- Job: the upright that hangs a two-jaw gripper under a robot's wrist plate.
- Datum: the front face, at the centre of the gripper's mounting pattern; x across, z up, mm.
- Gripper, in front: four M12 screws reach 18 past the face at x ±49.5, z ±64. Two 10 mm dowels stand out 12 at (30, 45) and (-30, -45); their distance varies by ±0.04.
- Wrist plate, above: 252 wide, underside at z = 100, front edge flush, running rearward. Side walls stand against x = ±126. Plate and walls are 6061, and this piece joins them for good.
- Behind: a valve on M5 screws at x -104, z 78 and -38; a box on M4 at x 98, z ±64; lead clips on M4 at x ±18, z -7.5 and -45.5.
- Leads pass through 16 mm grommets at (97.5, 85) and (56, 21).
- Load: 60 kg, 521 in front of the face, two million lifts. The gripper itself adds about 40 kg, centred about 150 in front.
- Ten a year.

The load bends this plate at every lift: 589 N x 0.521 m = 307 N m. The gripper's own weight adds a steady 392 N x 0.15 m = 59 N m, which makes 366 N m. I make it 252 x 175 x 20 mm in 6061, which welds to the wrist plate and keeps the robot's load down. At the upper M12 holes, level with a box screw, the section is (252 - 28) x 20² / 6 = 14,900 mm³, so the stress is 25 MPa even without help from the side walls.

The 20 mm also gives the M12 screws their full 18 mm of thread, 1.5 diameters, which aluminium needs. The threads go right through.

The blank is milled from plate. Welding pulls it out of true, so the front is faced and the holes are drilled afterwards. One dowel gets a reamed hole, 13 mm deep. The other gets a slot that points at the first, 1 mm longer than the dowel, which takes up the scatter in their distance. Valve, box and clips have blind threads from behind.

The model, in OpenSCAD:

```openscad
// Bracket back. The upright of the wrist bracket.

$fn = 96;

LEAD = 0.5;  // chamfer at each bore, seat and shaft end
DOWEL_PLAY = 0.04;  // by which the slot for a pair's second dowel is wider than the dowel
DOWEL_FLOAT = 1;  // and longer
AXIS_Z = 120;  // the datum's height above the zero from which GROMMETS, VALVE_Z, BOX_Z and CROSS_Z count
DEPTH = 150;
MOUNT_X = 49.5;
MOUNT_Z = 64;
MOUNT_DOWELS = [[30, 45], [-30, -45]];
MODULE = 1.5;
TEETH = 20;
PITCH_R = MODULE * TEETH / 2;
RACK_W = 15;
RACK_Z = PITCH_R - MODULE + RACK_W / 2;
SENSE_X = 56;
BRACKET_W = 252;
BRACKET_T = 20;
BRACKET_H = 175;
GROMMET_D = 16;
GROMMETS = [[97.5, 205], [SENSE_X, AXIS_Z + RACK_Z]];  // x, z
VALVE_X = -104;
VALVE_Z = 140;
VALVE_BASE_SCREW = 58;
BOX_X = 98;
BOX_Z = 120;
BOX_SCREW = 64;
LEAD_D = 3;
TIE_REACH = 6;
CROSS_TIE_X = [-18, 18];  // on the upright's back
CROSS_Z = [120, 82];
COARSE = [[4, 0.7], [5, 0.8]];  // thread, pitch
POINT = tan(20);  // a 140 degree drill
EPS = 0.01;

// Places on the two faces; z points out of the piece.
module front(x, z) {
    translate([x, 0, z]) rotate([90, 0, 0]) children();
}

module back(x, z) {
    translate([x, BRACKET_T, z]) rotate([-90, 0, 0]) children();
}

// Each hole goes down from its mouth on z = 0.
module through_hole(d) {
    translate([0, 0, -BRACKET_T - EPS])
        cylinder(d = d, h = BRACKET_T + 2 * EPS);
}

module tapped(d, depth) {
    pitch = lookup(d, COARSE);
    drill = d - pitch;
    deep = depth + 3 * pitch;
    rotate_extrude()
        polygon([
            [0, EPS], [d / 2, EPS], [d / 2, -depth],
            [drill / 2, -depth], [drill / 2, -deep],
            [0, -deep - POINT * drill / 2]
        ]);
}

module reamed(d, depth) {
    drill = d - 0.2;
    deep = depth + 1;
    rotate_extrude()
        polygon([
            [0, EPS], [d / 2 + LEAD + EPS, EPS], [d / 2, -LEAD], [d / 2, -depth],
            [drill / 2, -depth], [drill / 2, -deep],
            [0, -deep - POINT * drill / 2]
        ]);
}

// The slot for a pair's second dowel, long in x, with a chamfered mouth.
module dowel_slot(d, depth) {
    r = (d + DOWEL_PLAY) / 2;
    end_x = (DOWEL_FLOAT - DOWEL_PLAY) / 2;
    hull()
        for (x = [-end_x, end_x])
            translate([x, 0, -depth]) cylinder(r = r, h = depth + EPS);
    hull()
        for (x = [-end_x, end_x])
            translate([x, 0, -LEAD])
                cylinder(r1 = r, r2 = r + LEAD + EPS, h = LEAD + EPS);
}

// A reamed hole on the first dowel sets the piece, and a slot on the second only clocks it.
module dowelled(d, depth, first, second) {
    way = first - second;
    front(first[0], first[1]) reamed(d, depth);
    front(second[0], second[1])
        rotate([0, 0, atan2(way[1], way[0])]) dowel_slot(d, depth);
}

difference() {
    translate([-BRACKET_W / 2, 0, -DEPTH / 2])
        cube([BRACKET_W, BRACKET_T, BRACKET_H]);

    for (sx = [1, -1], sz = [1, -1])
        front(sx * MOUNT_X, sz * MOUNT_Z) through_hole(12);

    dowelled(10, 13, MOUNT_DOWELS[0], MOUNT_DOWELS[1]);

    for (p = GROMMETS)
        front(p[0], p[1] - AXIS_Z) through_hole(GROMMET_D);

    for (s = [1, -1]) {
        back(VALVE_X, VALVE_Z - AXIS_Z + s * VALVE_BASE_SCREW) tapped(5, 12);
        back(BOX_X, BOX_Z - AXIS_Z + s * BOX_SCREW) tapped(4, 12);
    }

    for (z = CROSS_Z, x = CROSS_TIE_X)
        back(x, z - AXIS_Z - TIE_REACH - LEAD_D / 2) tapped(4, 10);
}
```
